This housing is the middle of a closed servo motor without a fan: it holds the stator against 3.8 N m, leads about 63 W away at up to 110 °C, and joins the two end housings. From its front face, a 53.03 mm spigot enters by 2.5 mm, the steel stator (54.09 ± 0.04 mm, 37.8 mm long) starts at 11.6 mm, and a 54.03 mm spigot enters by 2 mm from the rear joint at 61 mm; each end takes four M3 screws on a 60 mm circle at 60, 150, 240 and 330°, and four 8.5 mm screw heads must pass outside on a 70 mm circle at 45° and so on, within 62 mm square. On top, at 90°, five thin leads come out at the rear through a silicone bush with 0.9 mm walls, a cover takes M3 screws at 45.5 mm, 13.3 mm either side, an earth screw sits at 54.4 mm, 11.8 mm off centre toward 180°, and two 2 mm pegs stand at 43.3 mm, 4.2 mm either side, on 10,000 motors a year.

The section is the same from end to end, so I extrude it in 6063, saw it to 61 mm and bore it. The flutes that clear the screw heads then cost no milling; they leave 0.55 mm beside each head. The body is 59 mm square, with 2.5 mm of wall at the middle of the flats and more toward the corners, where the M3 threads fit.

The bore is 54 H7 from the rear and 53 mm in front, and the step between them stops the stator at 11.6 mm. Cold, the stator is 0.02 to 0.13 mm tight. At 110 °C aluminium outgrows steel by 54 x 11e-6 x 90 = 0.054 mm, so the housing is shrunk on over a retaining compound.

The window for the leads, 9.6 mm wide, is open to the rear: the leads are laid in, not threaded. The peg holes are 1.6 mm deep and stay blind.

The part in build123d (millimetres):

```python
"""Stator housing: its front face is at z = 0, its rear joint at z = -61, and its top toward +y; angles run from +x toward +y."""

import math
from build123d import *

EDGE = 0.3
FRONT_SPIGOT_D = 53
TIE_PCD, TIE_ANGLES = 60, (60, 150, 240, 330)
M3_CORE = 2.5
BODY = 59
BODY_FLAT = 38.6
BODY_ROUND_D = 60.4
SHOULDER_R, FLUTE_R = 2, 3
HOUSING_L = 61
STATOR_OD = 54
STACK_DEPTH = 11.6  # from the front face to the stator's shoulder
FRONT_THREAD, REAR_THREAD, TAP_RUNOUT = 6.5, 8, 1.5  # depths
WINDOW_W, WINDOW_L, WINDOW_R = 9.6, 5.6, 3  # open to the rear, so that the leads are laid in and not threaded
COVER_AT, COVER_SCREW_Y = 45.5, 13.3
EARTH_AT, EARTH_Y = 54.4, -11.8
GRIP_AT = 2.2
SADDLE_PEG_Y = 4.2
SADDLE_HOLE = 2.1
SADDLE_HOLE_DEPTH = 1.6


def tan(degrees):
    return math.tan(math.radians(degrees))


def polar(radius, degrees):
    return radius * math.cos(math.radians(degrees)), radius * math.sin(math.radians(degrees))


def circle_of(pcd, angles, z=0):
    return [(*polar(pcd / 2, a), z) for a in angles]


def half_section(corners):
    """What is revolved about z: corners are (diameter, z), or (diameter, z, fillet radius)."""
    with BuildSketch() as sketch:
        Polygon(*[(c[0] / 2, c[1]) for c in corners], align=None)
        for d, z, radius in (c for c in corners if len(c) > 2):
            fillet(sketch.vertices().sort_by_distance((d / 2, z))[0], radius)
    return Plane.XZ * sketch.sketch


def tapped_hole(size, core, thread, drilled):
    """A blind tapped or reamed hole down from z = 0, with the drill's point."""
    with BuildPart() as hole:
        revolve(half_section([(0, 0), (size, 0), (size, -thread), (core, -thread), (core, -drilled), (0, -drilled - core / 2 / tan(70))]), Axis.Z)
    return hole.part


def upward(places):
    """The places, turned over for holes that are drilled from behind."""
    return [Location(p, (180, 0, 0)) for p in places]


def body_outline():
    """The housing's section: a square with fluted corners that clear the mounting screws."""
    with BuildSketch() as sketch:
        Circle(BODY_ROUND_D / 2)
        Rectangle(BODY, BODY, mode=Mode.INTERSECT)
        Rectangle(BODY, BODY_FLAT)
        Rectangle(BODY_FLAT, BODY)
        fillet(sketch.vertices().filter_by(lambda v: math.hypot(v.X, v.Y) < BODY_ROUND_D / 2 + 0.1), FLUTE_R)
        fillet(sketch.vertices().filter_by(lambda v: math.hypot(v.X, v.Y) > math.hypot(BODY, BODY_FLAT) / 2 - 0.1), SHOULDER_R)
    return sketch.sketch


TOP_HOLES = [(-COVER_SCREW_Y, -COVER_AT), (COVER_SCREW_Y, -COVER_AT), (EARTH_Y, -EARTH_AT)]
SADDLE_HOLES = [(side * SADDLE_PEG_Y, GRIP_AT - COVER_AT) for side in (-1, 1)]

top = Plane(origin=(0, BODY / 2, 0), x_dir=(1, 0, 0), z_dir=(0, 1, 0))
with BuildPart() as housing:
    extrude(body_outline(), -HOUSING_L)
    chamfer(housing.faces().filter_by(Axis.Z).edges(), EDGE)
    revolve(half_section([(0, 0), (FRONT_SPIGOT_D + 2 * EDGE, 0), (FRONT_SPIGOT_D, -EDGE), (FRONT_SPIGOT_D, -STACK_DEPTH), (STATOR_OD, -STACK_DEPTH),
                          (STATOR_OD, EDGE - HOUSING_L), (STATOR_OD + 2 * EDGE, -HOUSING_L), (0, -HOUSING_L)]), Axis.Z, mode=Mode.SUBTRACT)
    with Locations(*circle_of(TIE_PCD, TIE_ANGLES)):
        add(tapped_hole(3, M3_CORE, FRONT_THREAD, FRONT_THREAD + TAP_RUNOUT), mode=Mode.SUBTRACT)
    with Locations(*upward(circle_of(TIE_PCD, TIE_ANGLES, -HOUSING_L))):
        add(tapped_hole(3, M3_CORE, REAR_THREAD, REAR_THREAD + TAP_RUNOUT), mode=Mode.SUBTRACT)
    with BuildSketch(top):
        with Locations((0, HOUSING_L)):
            RectangleRounded(WINDOW_W, 2 * WINDOW_L, WINDOW_R)
        with Locations(*[(x, -z) for x, z in TOP_HOLES]):
            Circle(3 / 2)
    extrude(amount=-BODY / 4, mode=Mode.SUBTRACT)
    with BuildSketch(top):
        with Locations(*[(x, -z) for x, z in SADDLE_HOLES]):
            Circle(SADDLE_HOLE / 2)
    extrude(amount=-SADDLE_HOLE_DEPTH, mode=Mode.SUBTRACT)

result = housing.part
```
